Background: a spring-loaded piece holds each folding arm of a toy quadcopter open or folded. Distances are from the hinge axis, inboard, in mm; heights are from the piece's own centre line.

- The arm's ABS cam has a radius of 5.4 and 120° notches whose apex lies 4.35 from the axis. The piece should drop about 0.8 into a notch.
- It slides in an ABS trough 5.0 wide, with a floor 2.2 below the centre line and a cap 2.3 above.
- Lips from 5.6 to 6.6 narrow the trough to 3.6. They must retain the piece while the arm is off.
- The end wall, from 13.5 to 14.5, has a slot 1.6 wide, open upward from 1.3 below centre.
- The spring is 4.2 outside, 3.0 inside, 7.6 long when free, and must be 5.5 long with the piece in a notch (15 N).
- The arm is pressed on from above, past the piece.
- 400,000 a year, greased.

Acetal slides well on ABS and keeps its shape under a lasting 15 N, so I mould the plunger in it.

The nose is a half round of 3.2 mm diameter. In a 120° notch its centre sits 6.2 mm from the hinge, which puts its tip 0.8 mm inside the cam's radius. Behind it a collar, 4.8 mm wide and 1 mm thick, can't pass the lips. Its front face sits at 7.0 mm, 0.4 mm behind them, so the nose still follows the cam when the hinge has play. The collar's back at 8.0 mm leaves the spring its 5.5 mm.

A stem of 1.4 × 2.4 mm guides the spring and runs in the slot of the end wall. At 8.1 mm it is longer than the free spring, so it finds the slot before the spring pushes back.

The nose's upper and lower edges are chamfered by 0.6 mm, so that the arm's cam can push the plunger back as it comes down. With the arm off, the spring holds the collar against the lips, 0.4 mm further forward, where the notch's flanks overlap the nose by 0.4 × sin 60° = 0.35 mm. With chamfers of 0.3 mm, like those on the stem's end, the cam would land on the nose's flat top by 0.05 mm; 0.6 mm leaves 0.25 mm for the hinge's play.

The model, in build123d:

```python
"""Detent plunger. About its hinge, as it lies in the notch: inboard is -x, and its centre line is at z = 20.95. Its stem is longer than the free spring, so that it finds its slot before the spring bears."""

import math
from build123d import *

WALL = 1.0
DRAFT = 0.8  # degrees
PLAY = 0.2  # running and slip fits in plastic, on the diameter
LEAD_IN = 0.3
CAM_R = 5.4
NOSE_D = 3.2
NOSE_LEAD_IN = 0.6  # with the arm off the plunger lies on the lips, where the notch's flanks overlap the nose by 0.35
DETENT_DEPTH = 0.8
PLUNGER_Z, PLUNGER_W, PLUNGER_COLLAR, STEM_W, STEM_H = 20.95, 4.8, 1.0, 1.4, 2.4
SPRING_D = 4.2
SPRING_FREE = 7.6
LIP_GAP = 0.4  # from the lips to the seated plunger's shoulders, so that it follows the cam through the hinge's play
NOSE_OFF = CAM_R - DETENT_DEPTH + NOSE_D / 2  # hinge axis to the centre of the seated plunger's nose
TROUGH_MOUTH = CAM_R + PLAY
COLLAR_OFF = TROUGH_MOUTH + WALL + LIP_GAP  # hinge axis to the seated plunger's shoulders


def lean(height):
    """What a drafted face moves in over that height."""
    return abs(height) * math.tan(math.radians(DRAFT))


def mirrored(half):
    """Points on the +x side, with their mirror images in the opposite order."""
    return [*half, *((-x, y) for x, y in reversed(half))]


def inset(points, by):
    """A counter-clockwise polygon with its edges moved in: one distance, or one for each edge, starting with the edge that closes it."""
    by = by if isinstance(by, list) else [by] * len(points)
    edges = []
    for (x0, y0), (x1, y1), step in zip(points[-1:] + points[:-1], points, by):
        run = math.hypot(x1 - x0, y1 - y0)
        a, b = (y0 - y1) / run, (x1 - x0) / run
        edges.append((a, b, a * x0 + b * y0 + step))
    return [((c * e - b * f) / (a * e - b * d), (a * f - c * d) / (a * e - b * d)) for (a, b, c), (d, e, f) in zip(edges, edges[1:] + edges[:1])]


def facets(*levels, mode=Mode.ADD):
    """Flat facets between polygons, each given as (points, height)."""
    add(Solid.make_loft([Wire.make_polygon([(x, y, z) for x, y in points]) for points, z in levels], ruled=True), mode=mode)


def block(x0, x1, y0, y1, root, tip, mode=Mode.ADD, draft=True):
    """A rectangular block that has these sizes at its root and narrows toward its tip."""
    (x0, x1), (y0, y1) = sorted((x0, x1)), sorted((y0, y1))
    corners = [(x1, y0), (x1, y1), (x0, y1), (x0, y0)]
    facets((corners, root), (inset(corners, lean(tip - root) * draft), tip), mode=mode)


def box(x0, x1, y0, y1, z0, z1, mode=Mode.ADD):
    block(x0, x1, y0, y1, z0, z1, mode, draft=False)


back = COLLAR_OFF + PLUNGER_COLLAR
with BuildPart() as plunger:
    with BuildSketch(Plane.XY.offset(PLUNGER_Z)):
        with Locations((-NOSE_OFF, 0)):
            Circle(NOSE_D / 2)
        Polygon(*[(-x, y) for y, x in mirrored([(NOSE_D / 2, NOSE_OFF), (NOSE_D / 2, COLLAR_OFF), (PLUNGER_W / 2, COLLAR_OFF), (PLUNGER_W / 2, back)])], align=None)
    extrude(amount=SPRING_D / 2, both=True)
    chamfer(plunger.edges().filter_by(GeomType.CIRCLE), NOSE_LEAD_IN)  # the arm's cam pushes it back as the arm goes on
    box(-back - SPRING_FREE - 0.5, -back, -STEM_W / 2, STEM_W / 2, PLUNGER_Z - STEM_H / 2, PLUNGER_Z + STEM_H / 2)
    chamfer(plunger.faces().sort_by(Axis.X)[0].edges(), LEAD_IN)

result = plunger.part
```
